A safety scanner of 0.67 kg hangs upside down in the robot, and its scan plane has to be levelled after assembly. Design its carrier. Datum: top of the floor sheet, midway between four M4 studs at (±70, ±17) that stand 17 mm high.

The scanner's mounting face points up, 34.4 mm above the floor, with M5 threads at (±30, ±17). Its body is 106 mm wide, centred on x = 0, and reaches from y = -70 to y = 49. It is 33 mm high, so its underside is 1.4 mm above the floor, which it overlaps all round the 96 mm opening for the scanner's hood. Two plugs, 13 mm across, rise from that face at (±15, 39) and must stay free.

Each corner should adjust by at least 1.5 mm up and down, and the scanner should turn slightly for aiming. Dry indoor air, light vibration. 400 a year.

The scanner must be gripped from above while its weight goes down to the floor on both sides, so the natural shape is a bridge. I laser-cut and fold it from 2 mm DC01 and zinc plate it. For 0.67 kg that is ample, and steel keeps its setting under the nuts.

The legs are 116 mm apart outside and 112 mm inside, which leaves 3 mm either side of the body. The bridge is 54 mm long, so its edge stops 5.5 mm short of the plugs.

It is 34.4 mm high, which puts its feet 5 mm above the floor and leaves 4.4 mm beneath the scanner's body. Each foot is held between two nuts on its stud. With a 3.2 mm nut beneath, the nut lets it go 1.8 mm down, and the stud leaves room to go up. Lowering only the two feet at y = -17 by 1.5 mm takes 3.8 mm beneath the body (1.5 x 87 / 34), because the body reaches 53 mm beyond them. A bridge of 31.4 mm keeps the mounting face at 34.4 mm, but its scanner meets the floor after 1.4 mm straight down, and after 0.6 mm if only those two feet go down, which misses the 1.5 mm asked for by up to 0.9 mm. I make the bridge higher and leave its feet 5 mm above the floor, because raising them instead would use up the studs. The stud stands 5 mm proud of a 5 mm lock nut on the foot, so a corner can go up 3 mm and still have 2 mm of thread through the nut. The mounting face lies 37.4 mm above the floor instead of the brief's 34.4 mm, from which no carrier could lower the body by 1.5 mm, and the scan plane, 3 mm higher too, passes 10.1 mm below the floor sheet. The lead engineer is asked to agree to this height. The rear stop button's cable crosses one of the robot's scanners at the height of its screws' heads, so the wiring's designer is asked to lead it 6 mm higher there, which leaves 2.8 mm even with the scanner 3 mm up. The four top holes are 6.6 mm for M5 screws, so the scanner can be turned a little before they are tightened.

CAD program (CadQuery, mm):

```python
"""Scanner bracket. z = 0 is the underside of its feet, drawn 5 mm above the top of the floor sheet."""

import cadquery as cq


def both(*points):
    """The points and their images across the centre line x = 0."""
    return [(side * x, y) for side in (1, -1) for x, y in points]


def four(*points):
    """The points and their images across both centre lines."""
    return [(x, end * y) for end in (-1, 1) for x, y in both(*points)]


CLEAR = {3: 3.4, 4: 4.5, 5: 5.5, 6: 6.6, 8: 9.0}
SKIN = 3
UPPER_Z = 198.5
FLOOR_TOP = UPPER_Z + SKIN
BRACKET_T, BRACKET_R = 2, 2
SCAN_PLANE = 188.43  # leaves 4.4 mm under the scanner's body, to level it
SCANNER_FACE = SCAN_PLANE + 50.5  # its mounting face is uppermost
SCANNER_SCREWS = [(x, y) for x in (0, -34) for y in (-30, 30)]
SCANNER_BRACKET_AT, SCANNER_BRACKET = -17, (116, 54)  # its middle behind the axis; width and length
HAT_FOOT, HAT_SCREW, HOLE_EDGE = 20, 12, 10  # feet of the bridge-shaped brackets
LEVEL_GAP = 5


def feet(bracket):
    """The four screw holes in the feet of a bridge-shaped bracket."""
    return four((bracket[0] / 2 + HAT_SCREW, bracket[1] / 2 - HOLE_EDGE))


def bridge(bracket, height):
    """A bridge-shaped bracket on z = 0, so high to its top."""
    outside = bracket[0] / 2
    inside = outside - BRACKET_T
    toe = outside + HAT_FOOT

    def inner_bend(edge):
        c = edge.Center()
        return abs(c.x) < toe - 1 and BRACKET_T / 2 < c.z < height - BRACKET_T / 2

    def outer_bend(edge):
        c = edge.Center()
        return abs(c.x) < toe - 1 and not BRACKET_T / 2 < c.z < height - BRACKET_T / 2

    return (
        cq.Workplane("XZ")
        .polyline([
            (-toe, 0), (-inside, 0), (-inside, height - BRACKET_T),
            (inside, height - BRACKET_T), (inside, 0), (toe, 0),
            (toe, BRACKET_T), (outside, BRACKET_T), (outside, height),
            (-outside, height), (-outside, BRACKET_T), (-toe, BRACKET_T),
        ])
        .close()
        .extrude(bracket[1] / 2, both=True)
        .edges("|Y").filter(inner_bend).fillet(BRACKET_R)
        .edges("|Y").filter(outer_bend).fillet(BRACKET_R + BRACKET_T)
        .faces(">Z").workplane(origin=(0, 0, 0))
        .pushPoints(feet(bracket))
        .hole(CLEAR[4])
    )


SCANNER_FOOT_Z = FLOOR_TOP + LEVEL_GAP
SCANNER_BRACKET_H = SCANNER_FACE + BRACKET_T - SCANNER_FOOT_Z
SCANNER_BRACKET_HOLES = [(y, SCANNER_BRACKET_AT - x) for x, y in SCANNER_SCREWS]


def make_scanner_bracket():
    return (
        bridge(SCANNER_BRACKET, SCANNER_BRACKET_H)
        .faces(">Z").workplane(origin=(0, 0, 0))
        .pushPoints(SCANNER_BRACKET_HOLES)
        .hole(CLEAR[6])  # wide, to aim the scanner
    )


result = make_scanner_bracket()
```
